In a screw feeder, M3 pan screws hang by their heads in a slotted, vibrated track. This piece keeps them from riding up on each other. x is from the slot's middle, y back from the feeder's front, z up from the bench.

- The track's top is at z 195. The heads on it are 5.6 mm across and 2.4 mm high, and must pass freely but never overlap.
- The free stretch lies between a separator that ends at y 49.5 and a hopper wall at y 139. Neither vibrates.
- The track's carrier vibrates with it. Its left face is at x -20, from z 160 to 175, with M3 threads at y 85 and 105, z 167.
- The height over the heads must be adjustable at assembly.
- A jammed screw should be easy to see and pick out.
- 300 a year.

A head can climb on its neighbour only if it rises by about 1 mm, past the straight part of the rounded edge, so a roof 0.4 mm above them is enough to prevent it. The gap has to stay the same while the track shakes, which is why the piece is screwed to the carrier and moves along with it.

It is an angle of 1 mm stainless sheet, laser-cut and bent once. One leg stands on the carrier's left face, and the other lies over the track with its underside at z 197.8. It ends at x 4, just past the heads' edge at 2.8. The right side stays open, so a jam can be seen and nudged with a pick. It can't be picked out from there, though: a screw is 10 mm long and must rise by that much to leave the slot, and the roof lets it rise 0.4 mm. Both screw slots therefore run out through the leg's lower edge at their full width of 3.4 mm, so that the piece lifts off once its two screws are loosened; it is then set again with a 0.4 mm feeler on the heads. Thread locker, which holds the feeder's other screws, would be broken by the first loosening, and the shaking could then undo these two. They are therefore screws with a nylon patch, which grips again, and are replaced once they turn in without drag.

The upright screw slots allow at least 1.5 mm of setting either way. Along the track it runs from y 52 to 135, which leaves 2.5 mm to the separator and 4 mm to the hopper, so it never rattles against them. Stainless steel needs no coating that the heads could rub off.

The part in CadQuery (millimetres):

```python
"""Hold down. It is set in its slots to 0.4 over the heads of the screws in the track, and lifts off to clear a jam."""

import cadquery as cq

CAP = "ISO4762"
BUTTON = "ISO7380"
PAN = "ISO7045"
CLEARANCE = {3: 3.4, 4: 4.5, 5: 5.5, 6: 6.6, 8: 9}
HEADS = {CAP: {3: (5.5, 3), 4: (7, 4), 5: (8.5, 5), 6: (10, 6)}, BUTTON: {3: (5.7, 1.65), 4: (7.6, 2.2), 5: (9.5, 2.75)}, PAN: {3: (5.6, 2.4), 4: (8, 3.1)}}

FED_HEAD = HEADS[PAN][3]
DRUM_Z = 172
SHIELD_Y = (208, 211)
SHIELD_WINDOW = (DRUM_Z - 51, DRUM_Z + 45)  # bottom and top of an opening behind the hopper
HOPPER_SHEET = 1
HOPPER_FLOOR = ((139, 170), (SHIELD_Y[0], SHIELD_WINDOW[0] + 1))  # (y, z) of its front and back ends; the hopper's wall stands at the front one
TRACK_Y = (50, 238)
TRACK_Z = (175, 195)
VIBRATOR_HALF = 20
VIBRATOR_TOP = 160
STRIP_SCREWS = [(y, VIBRATOR_TOP + 7) for y in (85, 105)]  # with a nylon patch, as they are loosened at a jam

under = TRACK_Z[1] + FED_HEAD[1] + 0.4
front, back = TRACK_Y[0] + 2, HOPPER_FLOOR[0][0] - 4

# The section of the bent sheet; the inner radius is one thickness.
part = (
    cq.Workplane("XZ", origin=(0, front, 0))
    .moveTo(-VIBRATOR_HALF, VIBRATOR_TOP + 1.5)
    .lineTo(-VIBRATOR_HALF, under - HOPPER_SHEET)
    .tangentArcPoint((-VIBRATOR_HALF + HOPPER_SHEET, under), relative=False)
    .lineTo(4, under)
    .lineTo(4, under + HOPPER_SHEET)
    .lineTo(-VIBRATOR_HALF + HOPPER_SHEET, under + HOPPER_SHEET)
    .tangentArcPoint((-VIBRATOR_HALF - HOPPER_SHEET, under - HOPPER_SHEET), relative=False)
    .lineTo(-VIBRATOR_HALF - HOPPER_SHEET, VIBRATOR_TOP + 1.5)
    .close()
    .extrude(front - back)
)

# the slots run out through the leg's lower edge
low, high = -10, CLEARANCE[3] / 2 + 1.5
slots = (
    cq.Workplane("YZ", origin=(-VIBRATOR_HALF - HOPPER_SHEET, 0, 0))
    .pushPoints([(y, z + (low + high) / 2) for y, z in STRIP_SCREWS])
    .slot2D(high - low, CLEARANCE[3], 90)
    .extrude(HOPPER_SHEET)
)

result = part.cut(slots)
```
